Inside a robot's wrist a belt pulley drives a bevel gear through the middle of another joint. This part connects the two. Positions are in mm along its axis from the bevel gears' common centre.

- Bevel gear: bore 12, from 13 to 28, with a 3 mm cross hole at 23.5.
- Two ball bearings, 12 × 24 × 6, at 28 to 34 and 128 to 134. The first locates the shaft.
- Shaft seal for a 15 mm track, at 36 to 41. It keeps grease on the gear's side.
- Between the bearings the surrounding bore is 19.
- Pulley: bore 12 with a 4 mm keyway, from 134. An M4 end screw bears on it at 147.5.
- 2.5 N m peak, up to 5,400 rpm, both ways.
- 1,500 a year.

At 2.5 N m a plain 12 mm section sees only about 7 MPa of shear, and the cross hole and keyway a few times that, so bearings and seal set the diameters, not strength. The shaft is 12 mm at both ends and 15 mm from 34 to 128 mm. The thick part is the seal's track, and its ends are the shoulders for both bearings. It clears the 19 mm bore by 2 mm all round.

At 5,400 rpm the seal's lip rubs at 4.2 m/s. C45 turns easily and can be hardened just under the lip. Journals and track are ground in one holding, so they run true to each other.

A 3 mm hole takes a cross pin for the gear. The pulley gets a keyway 11 mm long and 2.5 mm deep. The shaft ends at 147 mm, 0.5 mm short of the end screw's seat, so the screw clamps the pulley against its bearing.

CAD program (build123d, mm):

```python
"""Cross shaft."""

import math
from typing import NamedTuple
from build123d import *

LEAD_IN = 0.6
PITCH = {3: 0.5, 4: 0.7, 5: 0.8, 6: 1, 8: 1.25, 10: 1.5, 12: 1.75, 16: 2, 20: 2.5}
TAP_DRILL = {3: 2.5, 4: 3.3, 5: 4.2, 6: 5, 8: 6.8, 10: 8.5, 12: 10.2, 16: 14, 20: 17.5}
PLUG_PITCH = 1
PORT_POINT = 118  # drill point of holes that have a passage; this part has none
DRILL_POINT = 140
SIDES = {"+Z": ((1, 0, 0), (0, 0, 1)), "-Z": ((1, 0, 0), (0, 0, -1)), "+X": ((0, 1, 0), (1, 0, 0)),
         "-X": ((0, 1, 0), (-1, 0, 0)), "+Y": ((1, 0, 0), (0, 1, 0)), "-Y": ((1, 0, 0), (0, -1, 0))}


def facing(side, x=0, y=0, z=0):
    """The plane of a face that looks toward that side."""
    return Plane((x, y, z), x_dir=SIDES[side][0], z_dir=SIDES[side][1])


CENTRE = [(0, 0)]


class Pocket(NamedTuple):
    """A milled face, recess or bore. size: a diameter, or (length, width, corner radius)."""
    name: str
    face: Plane
    size: object
    depth: float = 0
    stock: float = 0  # metal that stands over the face
    cored: float = 0  # diameter that is open before
    kind: str = "plain"  # plain, fit (finished, with a lead-in) or face (an open flat)
    points: list = CENTRE


class Holes(NamedTuple):
    """Drilled holes; tapped ones have their thread's diameter and depth."""
    name: str
    face: Plane
    points: list
    d: float
    depth: float
    kind: str = "plain"  # plain, tap, ream or flat (a counterbore)
    through: bool = False
    stock: float = 0
    passage: float = 0  # if given, the thread is a fine one and its core hole is drilled on to this depth

    @property
    def drill(self):
        return self.d - PLUG_PITCH if self.passage else {"tap": TAP_DRILL.get(self.d), "ream": self.d - 0.2}.get(self.kind, self.d)

    @property
    def drilled(self):
        """Depth of the drill's full diameter."""
        return self.passage or (self.depth if self.through else self.depth + {"tap": 3 * PITCH.get(self.d, 0), "ream": 0.5}.get(self.kind, 0))


def spun(points, at=Plane.XY):
    """The solid of revolution of (radius, height) points about a plane's normal."""
    return Solid.revolve(Face(Wire.make_polygon([(r, 0, z) for r, z in points])), 360, Axis.Z).moved(at.location)


def rod(d, z0, z1, at=Plane.XY):
    return Solid.make_cylinder(d / 2, z1 - z0, at.offset(z0))


def shifted(face, u, v):
    return Plane(face.from_local_coords((u, v)), x_dir=face.x_dir, z_dir=face.z_dir)


def slab(length, width, radius, at=Plane.XY):
    """A rectangle with round corners, as a face."""
    with BuildSketch() as outline:
        if 2 * radius < width:
            RectangleRounded(length, width, radius)
        else:
            SlotOverall(length, width)
    return outline.face().moved(at.location)


def outline(points, at=Plane.XY):
    return Face(Wire.make_polygon(points)).moved(at.location)


def removed(cut):
    """The solids that a feature takes away."""
    top = cut.stock + 0.01
    if isinstance(cut, Holes):
        r, core = cut.d / 2, cut.drill / 2
        point = 0 if cut.through or cut.kind == "flat" else core / math.tan(math.radians((PORT_POINT if cut.passage else DRILL_POINT) / 2))
        section = [(0, top), (r, top), (r, -cut.depth)]
        section += [(core, -cut.depth), (core, -cut.drilled)] if cut.drilled > cut.depth else []
        tool = spun(section + [(0, -cut.drilled - point)])
    elif isinstance(cut.size, tuple):
        tool = Solid.extrude(slab(*cut.size, Plane.XY.offset(-cut.depth)), (0, 0, cut.depth + top))
    elif cut.kind == "fit":
        r = cut.size / 2
        tool = spun([(0, top), (r + LEAD_IN + top, top), (r, -LEAD_IN), (r, -cut.depth), (0, -cut.depth)])
    else:
        tool = rod(cut.size, -cut.depth, top)
    return [tool.moved(shifted(cut.face, *p).location) for p in cut.points]


def machine(cuts):
    """Cuts the features into the part that is being built."""
    for cut in cuts:
        add(removed(cut), mode=Mode.SUBTRACT)


class Turned(NamedTuple):
    """Steps (diameter, from, to) along z, outside and inside; every free edge has a lead-in."""
    outside: list
    inside: list = []
    edge: float = 0.5

    def side(self, steps, way):
        """(radius, z) along the steps, with the edges that stand out chamfered."""
        points, e = [], self.edge
        for k, (d, z0, z1) in enumerate(steps):
            free = [not 0 <= j < len(steps) or way * (d - steps[j][0]) > 3 * e for j in (k - 1, k + 1)]
            points += [(d / 2 - way * e, z0), (d / 2, z0 + e)] if free[0] else [(d / 2, z0)]
            points += [(d / 2, z1 - e), (d / 2 - way * e, z1)] if free[1] else [(d / 2, z1)]
        return points

    @property
    def profile(self):
        bore = self.side(self.inside, -1) or [(0, self.outside[0][1]), (0, self.outside[-1][2])]
        return outline(self.side(self.outside, 1) + bore[::-1], Plane.XZ)


SHAFT_D = 12
BEARING_W = 6
TRACK_D = 15
MITRE_BACK = 28
MITRE_PIN = 23.5
MITRE_FRONT = 13
QUILL_END = 134
SHAFT_END = 147
SHAFT_KEY = (11, 4, 2)
KEY_AT = Plane((SHAFT_D / 2, 0, (QUILL_END + SHAFT_END) / 2), x_dir=(0, 0, 1), z_dir=(1, 0, 0))
FAR_BEARING = QUILL_END - BEARING_W
CROSS_SHAFT = Turned([(SHAFT_D, MITRE_FRONT, MITRE_BACK + BEARING_W), (TRACK_D, MITRE_BACK + BEARING_W, FAR_BEARING), (SHAFT_D, FAR_BEARING, SHAFT_END)])
PIN_HOLE = Holes("cross pin", facing("+X", SHAFT_D / 2, 0, MITRE_PIN), CENTRE, 3, SHAFT_D, through=True)
CROSS_SHAFT_CUTS = [PIN_HOLE, Pocket("keyway", KEY_AT, SHAFT_KEY, 2.5), Holes("end screw", facing("+Z", z=SHAFT_END), CENTRE, 4, 10, "tap")]
steps = CROSS_SHAFT
cuts = CROSS_SHAFT_CUTS

with BuildPart() as piece:
    revolve(steps.profile, Axis.Z)
    machine(cuts)

result = piece.part
```
